- Guides a joint's wires through the middle of its motor and reducer, and keeps them off the spinning shaft.
- It turns with the output, up to a full turn each way. The shaft round it turns at 3,000 rpm.
- Datum: z = 0 at the stop in the output bearing's ring, minus toward the rear.
- Output bearing's ring: bore 10.03 from z 0 to −17.2, narrowing to Ø9 at the stop. It holds the tube.
- Ball bearing, bore 10, z −50.2 to −54.2.
- Lip seal for a Ø10 shaft, z −54.7 to −57.7. Grease lies in front of it.
- Shaft bore Ø11 from there to the rear.
- Circuit board with a Ø12 hole, z −110.5 to −112.1. The tube must reach into it.
- Inside: a wire bundle 4.2 across, free to twist, in a plastic lining 0.3 thick.
- Yearly need 3,000.

The seal's lip rubs on this tube at π × 0.010 × 50 = 1.6 m/s, so the surface has to be smooth and free of rust. I take drawn 304 stainless tube, face and chamfer it in a collet, and grind the outside to Ø10.

The wall is 0.5 mm. That gives a Ø9 bore, level with the opening at the ring's stop, so the wires meet no step. With the lining in, 8.4 mm stay clear, twice the width of the bundle.

The length is 111 mm, which ends the tube 0.5 mm inside the board's hole. The outer edges have 0.3 mm chamfers, which lead the tube into ring and bearing. For the seal they are too small: they bring the end down to Ø9.4, where a lip for a Ø10 shaft wants about Ø8.5, and the Ø9 bore leaves no room for that. The bare end could cut the lip and let the grease out. So the rear end goes through the seal with a smooth plastic plug in its bore, Ø9.4 where it meets the tube and tapering to Ø8 or less. The plug is drawn out at the rear before anything is mounted behind the board's hole. The tube has no shoulder or groove: the front end sits against the stop and is bonded over 17.2 mm.

The part in build123d (millimetres):

```python
"""Large cable tube."""

import functools
import math
from types import SimpleNamespace
from build123d import *

def chamfered(profile):
    """Corners (diameter, z, chamfer) of a turned section as points (radius, z)."""
    corners, points = [Vector(p[0] / 2, p[1]) for p in profile], []
    for k, (p, here) in enumerate(zip(profile, corners)):
        ways = [(corners[j % len(corners)] - here).normalized() * p[2] for j in (k - 1, k + 1)] if len(p) > 2 else [Vector()]
        points += [((here + way).X, (here + way).Y) for way in ways]
    return points


def half_section(profile):
    with BuildSketch(Plane.XZ) as sketch:
        with BuildLine():
            Polyline(chamfered(profile), close=True)
        make_face()
    return sketch.sketch


COLLAR = 2
PILOT_TOP = 2
SEAT_SCREW_Z = -20
KEY_TURN = 150
CUP_BOSS = 3
FRONT_WALL = 7
SPLINE_PILOT = 67
SEAL_CORD = 1
TUBE_BEARING = (10, 15, 4)
LIP_SEAL = (10, 14, 3)
CAM_SPIGOT = 1.5
TUBE_D = 10
TUBE_BORE = 9
TUBE_STOP = 1
SHIELD = 3
SHIELD_SPIGOT = 1.5
WAVE_SPRING = 0.5
BRAKE_W = 10
STANDOFF = 10
MAGNET_AT = 14.2
PIN_CAP, PIN_ROOM = 1, 0.3  # the roll pins are hollow, so they end in blind holes that keep the grease in: wall and gap over their ends


def module(**sizes):
    s = SimpleNamespace(**{"face": 0, "hub": 0.7, "neck_end": -COLLAR, "screw_z": SEAT_SCREW_Z, "ring_pcd": sizes["pcd"]} | sizes)
    s.key_angle = s.clock + KEY_TURN
    s.web += s.face
    s.cup_z = s.face - s.bearing_w - s.hub
    s.clamp_z = s.cup_z - CUP_BOSS - s.clamp
    s.pin_z = s.web - PIN_CAP - PIN_ROOM - s.pin[1]
    s.spline_z = s.cup_z - s.cup
    s.motor_z = s.spline_z - s.spline_w
    s.cam_z = s.motor_z + 0.3
    s.tube_bearing_z = s.cam_z - CAM_SPIGOT - TUBE_BEARING[2]
    s.lip_seal_z = s.tube_bearing_z - 0.5 - LIP_SEAL[2]
    s.winding_z = s.motor_z - FRONT_WALL - 1
    s.stack_z = s.winding_z - (s.stator_w - s.stack) / 2
    s.shield_z = s.winding_z - s.stator_w - 1 - SHIELD_SPIGOT
    s.brake_z = s.shield_z - SHIELD
    s.rear_bearing_z = s.brake_z + 1 + WAVE_SPRING
    s.magnet_z = s.brake_z - MAGNET_AT
    s.board_z = s.brake_z - BRAKE_W - STANDOFF
    s.tube_z = s.face + PILOT_TOP - TUBE_STOP
    s.tube = math.ceil(s.tube_z - s.board_z)
    s.liner = s.tube + s.web - s.tube_z
    s.seal_bore = SPLINE_PILOT if s.face else s.spline_d - 2 * SEAL_CORD
    s.shield_pcd = (s.barrel + 0.6 + s.stator_d) / 2
    return s


LARGE = module(name="Large", frame=25, series="cup", neck=91, body=86, barrel=79.4, radials=12, clock=15, neck_end=-9.5, screw_z=-15.5,
               face=18, hub=4.2, bearing_d=68, bearing_w=12, race=50, ring_pcd=60, pilot=42, static_kn=9,
               spline_d=85, spline_w=10, pcd=75, bolts=12, bolt=30, bolt_z=-4.5, pitch_d=63.5, cup=21.8, boss=40, boss_pcd=30, boss_bolts=8, boss_bolt=5,
               web=8, boss_bolt_length=35, clamp=5, pin=(4, 32), pin_pcd=32, pin_gaps=(0, 3, 5), bridge_spacer=15,
               stator_d=70, stack=18, stator_w=28, gap_d=51, rotor_bore=40, lead_r=28, gauge=16, amps=15, cooled=True, brake_d=56,
               motor_nm=1.25, brake_nm=1.0, gear_nm=67, rated=81, peak=130, grams=(125, 84, 126, 161, 110, 112, 145, 205, 125))
MEDIUM = module(name="Medium", frame=17, series="high-torque cup", neck=76, body=70, barrel=69.4, radials=6, clock=15, bearing_d=62, bearing_w=10, race=42, pilot=28, static_kn=7.5,
                spline_d=60, spline_w=6.5, pcd=54, bolts=12, bolt=40, bolt_z=-4.5, pitch_d=43.2, cup=21.4, boss=27.2, boss_pcd=19, boss_bolts=6, boss_bolt=5,
                web=9, boss_bolt_length=30, clamp=5, pin=(3, 26), pin_pcd=22, pin_gaps=(0, 2, 3), bridge_spacer=20,
                stator_d=60, stack=14, stator_w=23, gap_d=43, rotor_bore=33, lead_r=24.5, gauge=18, amps=8.3, cooled=False, brake_d=52,
                motor_nm=0.7, brake_nm=0.6, gear_nm=31, rated=45, peak=70, grams=(70, 32, 45, 95, 80, 69, 110, 100, 105))
SMALL = module(name="Small", frame=14, series="cup", neck=67, body=61, barrel=60.4, radials=6, clock=45, bearing_d=55, bearing_w=10, race=33, pilot=24, static_kn=6,
               spline_d=50, spline_w=6, pcd=44, bolts=6, bolt=35, bolt_z=-5.5, pitch_d=35.6, cup=18.5, boss=23, boss_pcd=17, boss_bolts=6, boss_bolt=3,
               web=5.5, boss_bolt_length=25, clamp=4, pin=(3, 24), pin_pcd=17.5, pin_gaps=(0, 2, 3),
               stator_d=50, stack=8, stator_w=16, gap_d=35, rotor_bore=26, lead_r=19.5, gauge=22, amps=2.3, cooled=False, brake_d=50,
               motor_nm=0.25, brake_nm=0.3, gear_nm=7.8, rated=11, peak=28, grams=(42, 19, 27, 40, 43, 33, 100, 68, 85))


def tube_profile(s):
    return [(TUBE_BORE, 0), (TUBE_D, 0, 0.3), (TUBE_D, -s.tube, 0.3), (TUBE_BORE, -s.tube)]


@functools.cache
def make_cable_tube(frame):
    with BuildPart() as tube:
        revolve(half_section(tube_profile(SIZES[frame])), Axis.Z)
    return tube.part


SIZES = {s.frame: s for s in (LARGE, MEDIUM, SMALL)}

result = make_cable_tube(LARGE.frame)
```
